The forearm carries a robot's wrist in a fork and holds two motors. Datum: centre of its rear face; x forward, y left.

Rear: a 70 mm spigot, 3 mm long; a 4 mm cable grommet in the same bore; four M6 screws on 82 (y) × 72 mm; a 4 mm dowel at y 46. The adjoining link is 104 × 97 mm.

Wrist axis: x 244. The wrist is 81 mm wide with a 43 mm radius; its head, 35 mm in radius and 70 mm long, bends 120° up and down. Right: a reducer face at y −41 and a cap at −48, with a 30 mm pilot, eight M4 on 48 mm (the first straight ahead) and a 3 mm dowel on the same circle, 22.5° up from forward. Left: a sleeve, 42 mm, flange at y 48, six M3 on 51 mm.

Motors, 40 mm square and 95 mm long, lie crosswise at x 88 (plate at y −48) and x 139 (y 48); M4 on 28 × 60 mm. Belts run at |y| 60 to 67, under covers.

Load: 210 N, 82 mm beyond the wrist axis. 800 yearly.

At the rear face the load gives 210 × 0.326 = 68 N m, which is little for a box nearly 100 mm high. Casting practice, not stress, sets the 4 mm walls. I sand-cast it in A356 round one core, since the motor room is wider than its openings. The parting plane is the middle one, with 1° of draft to each side.

Both sides are open to rims at y ±58. The core is held there, and later the motors, belts and plates go in there. Five M3 threads per rim take the covers.

The prongs are cast in one with the body. Their bosses are machined to 7 mm, from 41 to 48 mm off the middle, which leaves 0.5 mm beside the wrist. Both seats are bored in one set-up so that they share an axis.

Between the prongs the body ends in a round nose of 46.5 mm radius, centred 98 mm behind the wrist axis. With the wrist bent by 120°, its head clears the nose by about 3 mm. A square end would be hit.

The part in build123d (millimetres):

```python
"""Forearm. Here x counts from 182 mm behind the rear face, so that the wrist axis lies at x = 426; y and z count from the face's centre."""

import math
from collections import namedtuple
from functools import cache
from build123d import *

FORE = 426
WALL, STOCK, DRAFT, PRINT = 4, 2.5, 1, 22  # castings: wall, machining stock, draft, length of a core print
RIM = 4  # a casting's rim and its cover's side wall: the gasket is stuck to the cover, and lies between the two with its whole width
LUG_WALL = 3.6
LEAD = 0.5
TIGHT = 0.02
PITCH = {3: 0.5, 4: 0.7, 5: 0.8, 6: 1, 8: 1.25, 10: 1.5}
CLEAR = {3: 3.4, 4: 4.5, 5: 5.5, 6: 6.6, 8: 9, 10: 11}
MARK_WIDE = 1.6
Reducer = namedtuple("Reducer", "size ratio rated peak od flange pcd screws screw body depth high out_d out_pcd out_screws out_screw grams")
J1_GEAR = Reducer(32, 100, 137, 333, 142, 11, 132, 12, 5, 115, 17.5, 36, 97, 72, 12, 5, (2340, 1040, 260))  # light hollow unit; its bearing takes 580 N m of tilt
J3_GEAR = Reducer(25, 80, 82, 178, 104, 11, 95, 8, 5, 86, 18, 36, 62, 42, 8, 6, (820, 440, 90))  # light high-torque unit with input shaft
J4_GEAR = Reducer(17, 100, 24, 54, 84, 7, 74, 12, 3, 64, 28.5, 20, 54, 40, 12, 3, (680, 200, 120))  # hollow unit
J5_GEAR = Reducer(17, 100, 16, 37, 80, 14.5, 74, 8, 3, 41, 0, 22.7, 62, 48, 8, 4, (310, 290, 60))  # thin unit
J6_GEAR = Reducer(14, 80, 10, 30, 70, 14.5, 64, 6, 3, 34, 0, 23.5, 56, 47, 8, 3, (240, 220, 40))  # high-torque unit of full length
OUTPUT_PIN = {J1_GEAR: 5, J3_GEAR: 4, J4_GEAR: 3, J5_GEAR: 3, J6_GEAR: 3}
THIN_FRONT = 30
Bearing = namedtuple("Bearing", "bore od wide")
J5_BEARING = Bearing(30, 42, 7)
Tooth = namedtuple("Tooth", "pitch wide line back groove deep")
HTD3 = Tooth(3, 6, 0.38, 0.85, 2, 1.3)
Belt = namedtuple("Belt", "tooth driver teeth span")  # teeth on the motor and on the driven pulley
J5_BELT = Belt(HTD3, 40, 40, 156)
J6_BELT = Belt(HTD3, 48, 40, 105)
FRAME = 8
EDGE_M3 = 4.8
CONE_FRONT = 182
CONE_END = (104, 97)
CONE_CORNER = 14
CONE_SCREWS = (82, 72)
CONE_SPIGOT = 70
CONE_DOWEL_Y = 46
FORE_HALF = 49
FORE_TIP_R = 44
FORE_BODY_Y = 52
FORE_POD_X = 194
FORE_SEAM = 58
FORK_Y, NOSE_X, NOSE_R = 42, 328, 46.5
PAD_X, PAD_SIZE, PAD_TOP = 218, (29, 60), 53
FORE_SCREW_X = (202, 297)
SEAM_DEEP = 1  # the groove along the left prong
PRONG_IN, PRONG_OUT, PRONG_PAD, FORE_WINDOW = 41, 48, 62, ((210, 356), 48)
WRIST_PLATE_SIZE, WRIST_PLATE_SCREWS = (46, 70), (28, 60)
UP, DOWN = (Align.CENTER, Align.CENTER, Align.MIN), (Align.CENTER, Align.CENTER, Align.MAX)
WAYS = {"+X": (1, 0, 0), "-X": (-1, 0, 0), "+Y": (0, 1, 0), "-Y": (0, -1, 0), "+Z": (0, 0, 1), "-Z": (0, 0, -1)}
Holes = namedtuple("Holes", "kind places d depth")  # kind: drill, tap, ream, seat (H7, with a lead-in) or sink (flat-bottomed)
Mark = namedtuple("Mark", "place long deep")  # a groove along the place's x


def up(high):
    return Pos(0, 0, high)


def facing(way, x=0, y=0, z=0):
    """A place on a face that looks that way."""
    return Plane((x, y, z), x_dir=(0, 1, 0) if way[1] == "X" else (1, 0, 0), z_dir=WAYS[way]).location


def around(place, pcd, angles):
    return [place * Rot(0, 0, a) * Pos(pcd / 2, 0) for a in angles]


def ring(place, pcd, count, start=0):
    return around(place, pcd, [start + 360 * k / count for k in range(count)])


def corners(place, a, b):
    return [place * Pos(i * a / 2, j * b / 2) for i, j in ((1, 1), (-1, 1), (-1, -1), (1, -1))]


def lift(places, high):
    return [p * Pos(0, 0, high) for p in places]


def polar(centre, radius, angle):
    return centre[0] + radius * math.cos(math.radians(angle)), centre[1] + radius * math.sin(math.radians(angle))


def lean(high, angle=DRAFT):
    return high * math.tan(math.radians(angle))


def tapped(places, d, depth):
    return Holes("tap", places, d, depth)


def clear(places, d, depth):
    return Holes("drill", places, CLEAR[d], depth)


def seat(place, d, depth):
    return Holes("seat", [place], d, depth)


def faced(places, d, over=STOCK):
    """A cast pad, cut down to these places."""
    return Holes("sink", lift(places, over), d, over)


def output_pin(place, gear, depth, tight=TIGHT):
    """The hole of the dowel that clocks a link to this reducer's output."""
    return Holes("ream", around(place, gear.out_pcd, [180 / gear.out_screws]), OUTPUT_PIN[gear] - tight, depth)


def rim_screws(way, y, spots):
    """Screws along a cover's edge: x, z and the angle at which each one's notch opens."""
    return [Plane((x, y, z), x_dir=(math.cos(math.radians(a)), 0, math.sin(math.radians(a))), z_dir=WAYS[way]).location for x, z, a in spots]


def fore_half(x, y=0):
    return FORE_HALF - (FORE_HALF - FORE_TIP_R) * (x - CONE_FRONT) / (FORE - CONE_FRONT) - lean(y)


FORE_SPOTS = [(FORE + FORE_TIP_R - lean(FORE_SEAM) - EDGE_M3, 0, 0),
              *((x, s * (fore_half(x, FORE_SEAM) - EDGE_M3), s * 90) for x in FORE_SCREW_X for s in (1, -1))]
J5_CAP_AT, J6_SLEEVE_AT = facing("-Y", FORE, -PRONG_OUT), facing("+Y", FORE, PRONG_OUT)
J5_MOTOR_AT = facing("-Y", FORE - J5_BELT.span, -PRONG_OUT) * Rot(0, 0, 180)
J6_MOTOR_AT = facing("+Y", FORE - J6_BELT.span, PRONG_OUT)
SLEEVE_PCD = 51
FORE_HOLES = {
    "cone seat": seat(facing("-X", CONE_FRONT), CONE_SPIGOT, FRAME + 2),
    "cone screws": tapped(corners(facing("-X", CONE_FRONT), *CONE_SCREWS), 6, 11),
    "dowel": Holes("ream", [facing("-X", CONE_FRONT, CONE_DOWEL_Y, 0)], 4, 5),
    "cap face": faced([J5_CAP_AT], PRONG_PAD + 2),
    "cap seat": seat(J5_CAP_AT, THIN_FRONT, PRONG_OUT - PRONG_IN + STOCK),
    "output screws": clear(ring(J5_CAP_AT, J5_GEAR.out_pcd, J5_GEAR.out_screws), 4, PRONG_OUT - PRONG_IN + STOCK),
    "output pin": output_pin(J5_CAP_AT, J5_GEAR, PRONG_OUT - PRONG_IN + STOCK, 0),
    "J5 plate screws": tapped(corners(J5_MOTOR_AT, *WRIST_PLATE_SCREWS), 4, PRONG_OUT - FORK_Y),
    "right cover screws": tapped(rim_screws("-Y", -FORE_SEAM, FORE_SPOTS), 3, 7),
    "sleeve face": faced([J6_SLEEVE_AT], PRONG_PAD + 2),
    "sleeve seat": seat(J6_SLEEVE_AT, J5_BEARING.od, PRONG_OUT - PRONG_IN + STOCK),
    "sleeve screws": tapped(ring(J6_SLEEVE_AT, SLEEVE_PCD, 6), 3, PRONG_OUT - PRONG_IN + STOCK),
    "J6 plate screws": tapped(corners(J6_MOTOR_AT, *WRIST_PLATE_SCREWS), 4, PRONG_OUT - FORK_Y),
    "left cover screws": tapped(rim_screws("+Y", FORE_SEAM, FORE_SPOTS), 3, 7),
}
FORE_SLOPE = math.degrees(math.asin((FORE_HALF - FORE_TIP_R) / (FORE - CONE_FRONT)))
PRONG_SEAMS = {s: [Mark(Pos(FORE_POD_X, FORK_Y, s * fore_half(FORE_POD_X, FORK_Y)) * Rot(90 - 90 * s, 0, 0) * Rot(0, FORE_SLOPE, s * turn), long, SEAM_DEEP)
                   for turn, long in ((0, NOSE_X + 14 - FORE_POD_X), (90, FORE_BODY_Y - FORK_Y + 2))] for s in (1, -1)}  # above and below; the left prong is cast in one with the forearm
FORE_MARK = Mark(Pos(FORE, 1 - PRONG_IN, FORE_TIP_R) * Rot(0, 0, -90), 10, 1.8)


def rounds(places, d, high, mode=Mode.ADD, taper=0):
    """Round bosses or pockets that stand on these places; a negative height hangs below them."""
    with Locations(*places):
        if taper:
            Cone(d / 2, d / 2 - lean(high, taper), high, align=UP, mode=mode)
        else:
            Cylinder(d / 2, abs(high), align=UP if high > 0 else DOWN, mode=mode)


def bricks(places, size, mode=Mode.ADD):
    with Locations(*places):
        Box(*size, align=UP, mode=mode)


def cut_holes(*patterns):
    for kind, places, d, depth in patterns:
        rounds(places, d, -depth, Mode.SUBTRACT)
        if kind == "tap":  # the drill goes on beyond the thread
            rounds(places, round(d - PITCH[d], 1), -depth - 2 * PITCH[d], Mode.SUBTRACT)
        if kind == "seat":
            with Locations(*lift(places, -LEAD)):
                Cone(d / 2, d / 2 + LEAD, LEAD, align=UP, mode=Mode.SUBTRACT)


def cut_marks(*marks, broken=0):
    for place, long, deep in marks:
        with BuildSketch() as groove:
            with Locations((long / 2, 0)):
                SlotCenterToCenter(long, MARK_WIDE)
        extrude(place * groove.sketch, amount=-deep, mode=Mode.SUBTRACT)
        if broken:
            add(place * up(-broken) * slab(groove.sketch, 3 * broken, angle=-45), mode=Mode.SUBTRACT)


def slab(outline, high, edge=0, angle=DRAFT):
    """An outline drawn up along z with draft, its top edge rounded."""
    with BuildPart() as block:
        extrude(outline, amount=high, dir=(0, 0, 1))
        draft([f for f in block.faces() if abs(f.normal_at().Z) < 0.5], Plane.XY, angle)
        if edge:
            fillet(block.faces().sort_by(Axis.Z)[-1].edges(), edge)
    return block.part


def box_outline(u0, u1, v0, v1, corner=0):
    with BuildSketch() as outline:
        with Locations(((u0 + u1) / 2, (v0 + v1) / 2)):
            Rectangle(u1 - u0, v1 - v0)
        if corner:
            fillet(outline.vertices(), corner)
    return outline.sketch


def inset(outline, by):
    with BuildSketch() as smaller:
        add(outline)
        if by:
            offset(amount=-by, kind=Kind.INTERSECTION, mode=Mode.REPLACE)
    return smaller.sketch


def lugs(spots, lug):
    with BuildSketch() as outline:
        with Locations(*[Pos(x, z) * Rot(0, 0, a) * Pos(lug / 2, 0) for x, z, a in spots]):
            SlotCenterToCenter(lug, 2 * lug)
    return outline.sketch


def lugged(outline, spots, lug):
    """The inside of a rim, with a lug at each screw."""
    with BuildSketch() as inside:
        add(inset(outline, RIM))
        add(lugs(spots, lug), mode=Mode.SUBTRACT)
    return inside.sketch


def fore_outline(wall=0, start=FORE_POD_X, corner=7):
    tip = polar((FORE, 0), FORE_TIP_R, 90 - FORE_SLOPE)
    half = tip[1] + lean(tip[0] - start, FORE_SLOPE)
    with BuildSketch() as outline:
        with BuildLine():
            Polyline(tip, (start, half), (start, -half), (tip[0], -tip[1]))
            ThreePointArc((tip[0], -tip[1]), (FORE + FORE_TIP_R, 0), tip)
        make_face()
        fillet(outline.vertices().group_by(Axis.X)[0], corner)
    return inset(outline.sketch, wall)


def fork_outline(wall=0):
    """The gap between the prongs, ahead of the forearm's round nose."""
    with BuildSketch() as outline:
        add(box_outline(NOSE_X + 3, FORE + FORE_TIP_R + PRINT, -FORE_HALF - 16, FORE_HALF + 16))
        with Locations((NOSE_X, 0)):
            Circle(NOSE_R - wall, mode=Mode.SUBTRACT)
    return outline.sketch


@cache
def forearm_skin():
    with BuildPart() as skin:
        add(Plane.XZ * slab(fore_outline(start=CONE_FRONT - 16), FORE_BODY_Y))
        with BuildSketch(Plane.YZ.offset(FORE_POD_X - 1)):  # corners that match the adjoining link's
            Rectangle(150, 150)
            RectangleRounded(CONE_END[0] + 0.4, CONE_END[1] + 2, CONE_CORNER + 1, mode=Mode.SUBTRACT)
        extrude(amount=-40, mode=Mode.SUBTRACT)
        add(Plane.XZ.offset(FORE_BODY_Y) * slab(fore_outline(lean(FORE_BODY_Y)), FORE_SEAM + STOCK - FORE_BODY_Y))
        add(Plane.XZ * slab(box_outline(PAD_X - PAD_SIZE[0] / 2, PAD_X + PAD_SIZE[0] / 2, FORE_HALF - 4, PAD_TOP, 1.5), PAD_SIZE[1] / 2, 1))
        mirror(about=Plane.XZ)
    return skin.part


@cache
def forearm_core():
    (x0, x1), high = FORE_WINDOW
    a, b = WRIST_PLATE_SCREWS
    with BuildPart() as core:
        add(Plane.XZ * slab(fore_outline(WALL, CONE_FRONT + FRAME - WALL), FORK_Y))
        extrude(Plane.XZ.offset(-1) * fork_outline(WALL), amount=FORK_Y + 2, mode=Mode.SUBTRACT)
        add(Plane.XZ * slab(fork_outline(), FORK_Y))
        extrude(Plane.XZ.offset(FORK_Y + WALL) * lugged(fore_outline(lean(FORE_SEAM)), FORE_SPOTS, CLEAR[3] / 2 + LUG_WALL), amount=FORE_SEAM + STOCK - FORK_Y - WALL)
        rounds([facing("-Y", FORE, STOCK - PRONG_IN)], PRONG_PAD, PRONG_OUT - PRONG_IN + 2 * STOCK, Mode.SUBTRACT)
        bricks([facing("-Y", FORE - (J5_BELT.span + J6_BELT.span) / 2, -FORK_Y - 1, s * (b / 2 - 0.5)) for s in (1, -1)],
               (J5_BELT.span - J6_BELT.span + a + 14, 11, PRONG_OUT + STOCK - FORK_Y - 1), Mode.SUBTRACT)
        extrude(Plane.XZ.offset(FORK_Y - 2) * box_outline(x0, x1, -high / 2, high / 2, 6), amount=WALL + 8)
        add(Plane.XZ.offset(FORE_SEAM + STOCK) * slab(fore_outline(lean(FORE_SEAM) + 2), PRINT, angle=3))
        add(Plane.XZ * slab(box_outline(CONE_FRONT - 28, CONE_FRONT - STOCK, -FORE_HALF - 8, FORE_HALF + 8), FORE_BODY_Y + 8))
        mirror(about=Plane.XZ)
        rounds(FORE_HOLES["cone screws"].places, 14, -17, Mode.SUBTRACT)
        rounds([facing("+X", CONE_FRONT - 8)], CONE_SPIGOT - 2 * STOCK, FRAME + 12)
        rounds(lift([J5_CAP_AT], 6), THIN_FRONT - 2 * STOCK, -20)
        rounds(lift([J6_SLEEVE_AT], 6), J5_BEARING.od - 2 * STOCK, -20)
    return core.part


with BuildPart() as forearm:
    add(forearm_skin())
    add(forearm_core(), mode=Mode.SUBTRACT)
    split(bisect_by=Plane.YZ.offset(CONE_FRONT))
    split(bisect_by=Plane.XZ.offset(FORE_SEAM), keep=Keep.BOTTOM)
    split(bisect_by=Plane.XZ.offset(-FORE_SEAM))
    rounds([facing("+Y", FORE, -PRONG_IN)], PRONG_PAD + 2, 2 * PRONG_IN, Mode.SUBTRACT)
    for way, y in (("-Y", -PRONG_OUT), ("+Y", PRONG_OUT)):  # lands of the motor plates
        bricks([facing(way, FORE - (J5_BELT.span + J6_BELT.span) / 2, y)], (J5_BELT.span - J6_BELT.span + WRIST_PLATE_SIZE[0], WRIST_PLATE_SIZE[1] + 1, STOCK), Mode.SUBTRACT)
    cut_holes(*FORE_HOLES.values())
    cut_marks(FORE_MARK)
    cut_marks(*PRONG_SEAMS[1], *PRONG_SEAMS[-1], broken=SEAM_DEEP - MARK_WIDE / 2)

result = forearm.part
```
